This pinion brings a servo motor's power into the oil-filled gear case of a robot's wrist. Taking its outer end as zero, it plugs into a coupling's internal spline of module 0.7 with 18 teeth over the first 18 mm. It passes a lip seal of bore 15 at 29 to 36 mm, and runs in two ball bearings of bore 15, at 43 to 52 and 122 to 131 mm, with a 1 mm shim inside the first. At 100 to 120 mm it drives a spur wheel of module 1.5 with 86 teeth, 82.5 mm away. The case leaves a bore of 41 mm round it. The coupling is pushed on blind as the wrist is fitted. Torque peaks at 27 Nm and speed at 4,400 rpm. Yearly need: 400.

The centre distance fixes 24 teeth, with a tip diameter of 39 mm that just fits the 41 mm bore. I cut them on the shaft itself. A separate gear would need a key and a fit on a shaft of only 20 mm.

At 27 Nm the teeth carry 1,500 N. Over a 20 mm face that is about 150 MPa at the root, comfortable for case-hardened 16MnCr5. The same hard surface serves the spline and the seal. Bearing seats and seal land are ground after hardening. A grinding wheel can't make a sharp corner, and the radius it leaves would hold the shim off its shoulder, since the shim's bore clears the seat by only about 0.05 mm. So each seat ends in an undercut 2 mm wide and 0.2 mm deep. It also runs 0.2 mm deep into the foot of the shoulder's face, which keeps the turning tool's own radius clear of the shim, even if the shim drops into the undercut. Each bearing still has over 6 mm of its 9 mm width on the ground seat.

The body is 20 mm between the bearings and gives each a shoulder 2.5 mm high. Behind the spline a neck of 10.8 mm, just below the spline's root, lets the hob run out. It is the weakest section, at 109 MPa in torsion. The spline's tip is 14 mm, below the 15 mm seats, so the bearing passes over it. The seal's free lip is only about 13.7 mm wide and would drag over the teeth, so a thin greased sleeve must cover them while the seal goes on. The spline's end is chamfered to find the coupling.

CAD program (build123d, mm):

```python
"""The pinion of A4, the robot's fourth axis. z counts from the robot's elbow, so the outer end, which is the brief's zero, lies at z = 724."""

import math
from functools import cache
from build123d import *

def polar(radius, angle, centre=(0, 0)):
    return centre[0] + radius * math.cos(math.radians(angle)), centre[1] + radius * math.sin(math.radians(angle))


SLIDE = 0.02
BEARING_FIT = 0.01
SHIM = 1
THINNING = 0.04
WRIST_MODULE, WHEEL_TEETH, PINION_TEETH, WHEEL_WIDE = 1.5, 86, 24, 20
SHAFT_RADIUS = WRIST_MODULE * (WHEEL_TEETH + PINION_TEETH) / 2
SHAFT_AT = {4: (SHAFT_RADIUS, 0), 5: (0, SHAFT_RADIUS), 6: (0, -SHAFT_RADIUS)}  # about A4
CASE_FLOOR = 776
PLATE_BACK = 846
REAR_SHOULDER = CASE_FLOOR + SHIM  # a shim between it and the rear bearing sets each shaft's end play
WHEEL_AT = {4: 824, 5: 802, 6: 778}
PINION_END, SEAL_END, SPLINE, SPLINE_NECK = 724, 764, (0.7, 18), (10.8, (742, 749))  # module and teeth of the pinions' noses, and the hob's run-out
SPLINE_START = {axis: PINION_END + 3 * (axis - 4) for axis in SHAFT_AT}  # the three splines enter one after the other, each as its motor is inched
SMALL_BEARING = (15, 32, 9)
UNDERCUT = (2, 0.5, 0.2)  # width along a ground seat, height up its shoulder, and depth into both
ADD, CUT = Mode.ADD, Mode.SUBTRACT


def outline(points):
    """A face through corners (x, y), each with an optional radius, or a chamfer if that is negative."""
    corners = []
    for before, here, after in zip([points[-1], *points], points, [*points[1:], points[0]]):
        p, size = Vector(here[:2]), here[2] if len(here) > 2 else 0
        u, v = (Vector(before[:2]) - p).normalized(), (Vector(after[:2]) - p).normalized()
        half = math.acos(max(-1, min(1, u.dot(v)))) / 2
        reach = size / math.tan(half) if size > 0 else -size
        crown = p + (u + v).normalized() * (size / math.sin(half) - size) if size > 0 else None
        corners.append((p + u * reach, crown, p + v * reach))
    edges = []
    for (a, crown, b), following in zip(corners, corners[1:] + corners[:1]):
        if (b - a).length > 1e-6:
            edges.append(Edge.make_line(a, b) if crown is None else Edge.make_three_point_arc(a, crown, b))
        if (following[0] - b).length > 1e-6:
            edges.append(Edge.make_line(b, following[0]))
    face = Face(Wire(edges))
    return face if face.normal_at().Z > 0 else Face(Wire([e.reversed() for e in edges[::-1]]))


def turned(points, at=Plane.XY, mode=ADD):
    """Revolves a profile of (radius, z) about the plane's normal."""
    revolve(at * (Plane.XZ * outline(points)), Axis(at.origin, at.z_dir), mode=mode)


def undercut(r, z, way):
    """The profile from a ground seat of radius r to its shoulder at z, which lies toward way (1 or -1) from the seat."""
    wide, high, deep = UNDERCUT
    return [(r, z - way * wide), (r - deep, z - way * (wide - deep)), (r - deep, z + way * deep, deep), (r + high - deep, z + way * deep), (r + high, z)]


def flank(module, teeth, backlash):
    """(radius, half the tooth's angle) up a 20 degree involute flank: root, start, middle, tip."""
    pitch, pressure = module * teeth / 2, math.radians(20)
    base, root, tip = pitch * math.cos(pressure), pitch - 1.25 * module, pitch + module
    involute = lambda a: math.tan(a) - a
    half = lambda r: math.degrees((math.pi * module / 2 - backlash) / 2 / pitch + involute(pressure) - involute(math.acos(min(1, base / r))))
    return [(r, half(r)) for r in (root, max(base, root), pitch, tip)]


def spur(module, teeth, z0, z1, mode=ADD):
    """Adds a toothed disc with one tooth on +x, or cuts the hub that it slides into."""
    steps, edges = flank(module, teeth, THINNING * module if mode == ADD else 0), []
    for k in range(teeth):
        rise, fall = ([polar(r, 360 * k / teeth + s * a) for r, a in steps] for s in (-1, 1))
        edges += [Edge.make_three_point_arc(*rise[1:]), Edge.make_line(rise[3], fall[3]), Edge.make_three_point_arc(*fall[:0:-1]),
                  Edge.make_line(fall[0], polar(steps[0][0], 360 * (k + 1) / teeth - steps[0][1]))]
        if steps[1][0] > steps[0][0]:
            edges += [Edge.make_line(*rise[:2]), Edge.make_line(*fall[1::-1])]
    extrude(Pos(0, 0, z0) * Face(Wire(edges)), z1 - z0, dir=(0, 0, 1), mode=mode)


@cache
def make_pinion_shaft(axis):
    land, journal, end = (SMALL_BEARING[0] - SLIDE) / 2, (SMALL_BEARING[0] + BEARING_FIT) / 2, PLATE_BACK + SMALL_BEARING[2]
    tip, nose, (neck, (z0, z1)) = SPLINE[0] * (SPLINE[1] / 2 + 1), SPLINE_START[axis], SPLINE_NECK
    with BuildPart() as shaft:
        spur(*SPLINE, nose, z0)
        turned([(tip - 1.5, nose), (tip + 1, nose), (tip + 1, nose + 2.5)], mode=CUT)
        turned([(0, z0), (neck / 2, z0), (neck / 2, z1), (tip, z1), (land, z1 + 1.5), (land, SEAL_END), (journal, SEAL_END + 1), *undercut(journal, REAR_SHOULDER, 1), (10, REAR_SHOULDER),
                (10, PLATE_BACK), *undercut(journal, PLATE_BACK, -1)[::-1], (journal, end, -0.6), (0, end)])
        spur(WRIST_MODULE, PINION_TEETH, WHEEL_AT[axis], WHEEL_AT[axis] + WHEEL_WIDE)
    return shaft.part


result = make_pinion_shaft(4)
```
